This is one side of the body of an air clamp; a mirror-handed half faces it 25.4 mm away, and 2,000 of each are needed a year. With x from the cylinder axis, y up from the base and z outward from the inner face, it guides a 38.1 × 14.3 mm roller with 2.5 mm edge radii along x = 0 up to y = 200, pressing toward −x with 22 kN, and seats a 25.37 mm pivot bushing, 5 mm deep, at (41.275, 158.3) with the opposite load. It also takes 5/8 inch bolts there and at (−44, 120.3), an 18.9 mm square stop at (50.8, 125), a 9.53 mm dowel at (−58.6, 109.8), two 3/8-24 tie bolts from below at x = ±35.05, z = 22.35, and a 56.9 mm gland flange, 4.9 mm high, at z = −12.7; the fixture needs a foot face at z = 44.45, 114.3 mm wide, with 1/2 inch holes at x = ±44.45 and, edge on, at z = 31.75, all at y = 38.1, 63.5 and 88.9.

Two mirror-handed halves at 2,000 each justify a die, but only one, so the C45 forging is symmetric about x = 0 and machining gives it its hand. It parts flat, with 3 to 5° of draft and 1.5 mm of stock on the machined faces.

The plate is 11.1 mm thick, with a 23.8 mm high rib along the roller's path. The track is milled 14.5 mm deep and 38.2 mm wide, which leaves 0.2 mm beside the roller and 0.1 mm across it. Its centre sits 0.05 mm toward the pivot, so the roller lies on the loaded wall. At 22 kN the contact pressure is about 2,100 MPa, so the track is induction hardened and ground. A cross rib backs that wall near the top of the travel.

The pivot seat is bored to 25.38 mm. The stop's seat is a 19.05 mm square, broached after a 21 mm pilot hole. The dowel hole is 9.55 mm, so this half slips on. Pads 25.4 mm wide carry the fixture holes.

The part in CadQuery (millimetres):

```python
"""Front half."""

import cadquery as cq
from math import radians, tan

TIE = (9.525, 1.058)  # 3/8-24 UNF
HEAD_W, HEAD_L, HEAD_R = 136.7, 235, 26
GAP = 25.4  # between the halves
PLATE, RIB = 11.1, 23.8  # heights over the inner face
RIB_W, WEB_W, CROSS_W, CROSS_Y, SCALLOP_R = 56, 62, 19, 191, 20
FOOT_W, FOOT_L, PAD_W = 114.3, 101, 25.4
PAD = (FOOT_W - GAP) / 2  # the foot is square
FLANGE, FLANGE_W, BOSS, BOSS_X, BOSS_L = 39, 6, 31, 25, 21
BADGE, BADGE_Y = (35, 16.5, 1), 222  # a raised field: width, length, height
PANEL, PANEL_Y = (40, 82, 1), 173  # a sunk field, left plain
RELIEF, RELIEF_X = (16, 14, 2.3), 17  # room for the nuts of the edge-mounting bolts
RELIEF_END = (10, 17, 3.175)  # length, width and corner of each relief's end, which is milled
WALL_FROM, WALL_R, WALL_FLOOR, WALL_FILLET = 29.5, 5.556, RIB + 0.3, 0.762  # the pads' inner walls are milled square, as seats for those nuts
DRAFT, STOCK, EDGE_R, ROOT_R = 5, 1.5, 2, 3
RIM_DRAFT, FORGED_BASE = 3, -3.9
ROW, FIRST_HOLE, HOLE_PITCH = 44.45, 38.1, 25.4
MOUNT_HOLES = [(FIRST_HOLE + k * HOLE_PITCH, d) for k, d in enumerate((13.5, 12.7, 13.5))]  # 1/2 inch bolts, a dowel between
HOLE_CHAMFER = 0.4
TRACK_W, TRACK_DEPTH, TRACK_R = 38.2, 14.5, 2.286
CRANK = 41.275  # crank radius and the pivot's offset alike
PIVOT, SPACER_AT, STOP_AT, DOWEL_AT = (CRANK, 158.3), (-44, 120.3), (50.8, 125), (-58.6, 109.8)
BOLT_HOLE, SEAT, SEAT_PILOT = 16, 19.05, 21
DOWEL_HOLE = {1: 9.55, -1: 9.5}  # the front half slips on; the rear one is a press fit
PIVOT_SEAT = (25.38, 5)  # a counterbore that locates the pivot bushing
SOCKET_ROOM, SOCKET_FLOOR = 38.1, PLATE + 2.5  # cut into the pad's end, for a socket on the lower nut
TIE_AT, TIE_TAP, TIE_DRILL = 35.05, 21, (8.5, 23)
ROLLER_D = 38.1
TRACK_X = (TRACK_W - ROLLER_D) / 2  # toward the pivot, so that the rollers lie on the wall that holds the lock
PILOT_D = 57.15
PILOT_DEPTH = 5


def both(points):
    return [(side * x, y) for x, y in points for side in (1, -1)]


def rounded(width, length, radius, places=((0, 0),)):
    """A sketch of equal round-cornered rectangles."""
    return cq.Sketch().push(list(places)).rect(width, length).reset().vertices().fillet(radius)


def tapped_hole(thread, length, drill):
    """The room of a blind tapped hole below Z = 0; drill is its diameter and full depth."""
    r, depth = drill[0] / 2, drill[1]
    return (
        cq.Workplane("XZ")
        .polyline([(0, 0), (0, -depth - r * tan(radians(20))), (r, -depth), (r, -length), (thread[0] / 2, -length), (thread[0] / 2, 0)])
        .close()
        .revolve(360, (0, 0, 0), (0, 1, 0))
    )


def raised(outline, top, radius):
    """A drafted, round-edged feature of the forging, down to the parting."""
    height = top + STOCK
    solids = []
    for face in outline.reset().faces().vals():
        upper = face.outerWire().moved(cq.Location((0, 0, top)))
        lower = upper.offset2D(height * tan(radians(DRAFT)), "intersection")[0].moved(cq.Location((0, 0, -height)))
        solids.append(cq.Solid.makeLoft([upper, lower]))
    return cq.Workplane(obj=cq.Compound.makeCompound(solids)).faces(">Z").edges().fillet(radius)


def seams(body, *parts):
    """The edges of body over the inner face that none of its parts had."""
    old = cq.Compound.makeCompound([e for part in parts for e in part.edges().vals()])

    def is_seam(edge):
        middle = edge.positionAt(0.5)
        return middle.z > 0 and cq.Vertex.makeVertex(*middle.toTuple()).distance(old) > 1e-3

    return body.edges().filter(is_seam)


def half_forging():
    """One symmetric forging gives both halves; it parts at the back of its stock."""
    cross = (
        cq.Sketch()
        .push([(0, HEAD_L / 2)])
        .rect(RIB_W, HEAD_L + 40)
        .push([(0, (SPACER_AT[1] - 20) / 2)])
        .rect(WEB_W, SPACER_AT[1] + 20)
        .push([(0, CROSS_Y)])
        .rect(HEAD_W + 40, CROSS_W)
        .push(both([PIVOT, SPACER_AT]))
        .circle(SCALLOP_R, mode="s")
        .clean()
        .reset()
        .vertices()
        .fillet(4.5)
    )
    pads = rounded(PAD_W + 2 * STOCK, 120, ROOT_R, both([(ROW, FOOT_L - 60)]))
    bosses = rounded(24, 2 * BOSS_L, 7, both([(BOSS_X + 12, 0)]))
    flange = rounded(2 * ROW, 20, ROOT_R, [(0, FLANGE_W - 10)])
    features = [(raised(cross, RIB, EDGE_R), ROOT_R), (raised(pads, PAD + STOCK, EDGE_R), ROOT_R),
                (raised(bosses, BOSS, 6), 2.5), (raised(flange, FLANGE, EDGE_R), 2)]

    forging = cq.Workplane(origin=(0, HEAD_L / 2, -STOCK)).box(
        HEAD_W + 80, HEAD_L + 80, PLATE + STOCK, centered=(True, True, False)
    )
    for feature, root in features:
        joined = forging.union(feature)
        forging = seams(joined, forging, feature).fillet(root)

    outline = (
        cq.Sketch()
        .push([(0, (HEAD_L + FORGED_BASE) / 2)])
        .rect(HEAD_W, HEAD_L - FORGED_BASE)
        .reset()
        .vertices(">Y")
        .fillet(HEAD_R)
        .reset()
        .vertices("<Y")
        .fillet(6)
    )
    rim = cq.Workplane(origin=(0, 0, -STOCK)).placeSketch(outline).extrude(PAD + 3 * STOCK, taper=RIM_DRAFT)
    trimmed = forging.intersect(rim)
    forging = seams(trimmed, forging, rim).fillet(EDGE_R)

    badge = (
        cq.Workplane(origin=(0, BADGE_Y, RIB))
        .placeSketch(rounded(*BADGE[:2], 3))
        .extrude(BADGE[2], taper=30)
    )
    panel = (
        cq.Workplane(origin=(0, PANEL_Y, RIB))
        .polyline([(PANEL[0] / 2, 0), (0, PANEL[1] / 2), (-PANEL[0] / 2, 0), (0, -PANEL[1] / 2)])
        .close()
        .extrude(-PANEL[2], taper=30)
    )
    reliefs = (
        cq.Workplane(origin=(0, 0, RIB))
        .placeSketch(rounded(*RELIEF[:2], 3.5, both([(RELIEF_X, y) for y, _ in MOUNT_HOLES[::2]])))
        .extrude(-RELIEF[2], taper=30)
    )
    floor = RIB - RELIEF[2]
    return (
        forging.union(badge)
        .cut(panel)
        .cut(reliefs)
        .edges(cq.selectors.BoxSelector((-26, 30, floor - 0.05), (26, 97, floor + 0.05)))
        .fillet(EDGE_R)
    )


def half_milled():
    """All the machining that the two halves have in common."""
    seats = (
        cq.Workplane(origin=(0, 0, WALL_FLOOR))
        .pushPoints(both([(ROW - PAD_W / 2 - WALL_R, WALL_FROM + FOOT_L / 2)]))
        .slot2D(FOOT_L + 2 * WALL_R, 2 * WALL_R, 90)
        .extrude(PAD)
        .faces("<Z")
        .edges()
        .fillet(WALL_FILLET)
    )
    relief_ends = (
        cq.Workplane(origin=(0, 0, RIB - RELIEF[2]))
        .placeSketch(rounded(*RELIEF_END, both([(ROW - (PAD_W + RELIEF_END[0]) / 2, y) for y, _ in MOUNT_HOLES[::2]])))
        .extrude(PAD)
    )

    # inner face, base, pad faces and pad sides
    milled = (
        cq.Workplane()
        .box(FOOT_W, FOOT_L, PAD, centered=(True, False, False))
        .union(cq.Workplane(origin=(0, FOOT_L, 0)).box(HEAD_W + 10, HEAD_L, PAD, centered=(True, False, False)))
    )
    half = half_forging().intersect(milled).cut(seats.union(relief_ends))

    for y, d in MOUNT_HOLES:
        pad_faces = cq.Workplane(origin=(0, 0, PAD)).pushPoints([(ROW, y), (-ROW, y)])
        half = half.cut(pad_faces.circle(d / 2).extrude(-PAD))
        half = half.cut(pad_faces.circle(d / 2 + HOLE_CHAMFER).extrude(-HOLE_CHAMFER, taper=45))
        # for mounting edge on
        half = half.cut(cq.Workplane("YZ", origin=(0, y, ROW - GAP / 2)).circle(d / 2).extrude(FOOT_W / 2, both=True))

    half = half.cut(cq.Workplane("XZ", origin=(0, 0, -GAP / 2)).circle(PILOT_D / 2).extrude(-PILOT_DEPTH))
    tie_hole = tapped_hole(TIE, TIE_TAP, TIE_DRILL).rotate((0, 0, 0), (1, 0, 0), 90)
    for x in (TIE_AT, -TIE_AT):
        half = half.cut(tie_hole.translate((x, 0, TIE_AT - GAP / 2)))
    return half


def handed_places(hand):
    """Pivot, spacer, stop and dowel; hand is 1 in the front half and -1 in the rear one."""
    return [(hand * x, y) for x, y in (PIVOT, SPACER_AT, STOP_AT, DOWEL_AT)]


hand = 1

pivot, spacer, stop, dowel = handed_places(hand)
track = (
    cq.Workplane("XZ", origin=(hand * TRACK_X, 0, 0))
    .placeSketch(rounded(TRACK_W, 2 * TRACK_DEPTH, TRACK_R))
    .extrude(-HEAD_L - 1)
)
half = (
    half_milled()
    .cut(track)
    .cut(cq.Workplane().pushPoints([pivot, spacer]).circle(BOLT_HOLE / 2).extrude(RIB))
    .cut(cq.Workplane().pushPoints([dowel]).circle(DOWEL_HOLE[hand] / 2).extrude(RIB))
    .cut(cq.Workplane().pushPoints([stop]).circle(SEAT_PILOT / 2).extrude(RIB))
    .cut(cq.Workplane().pushPoints([stop]).rect(SEAT, SEAT).extrude(RIB))
    .cut(cq.Workplane().pushPoints([pivot]).circle(PIVOT_SEAT[0] / 2).extrude(PIVOT_SEAT[1]))
    .cut(cq.Workplane(origin=(*spacer, SOCKET_FLOOR)).circle(SOCKET_ROOM / 2).extrude(PAD))
)

result = half
```
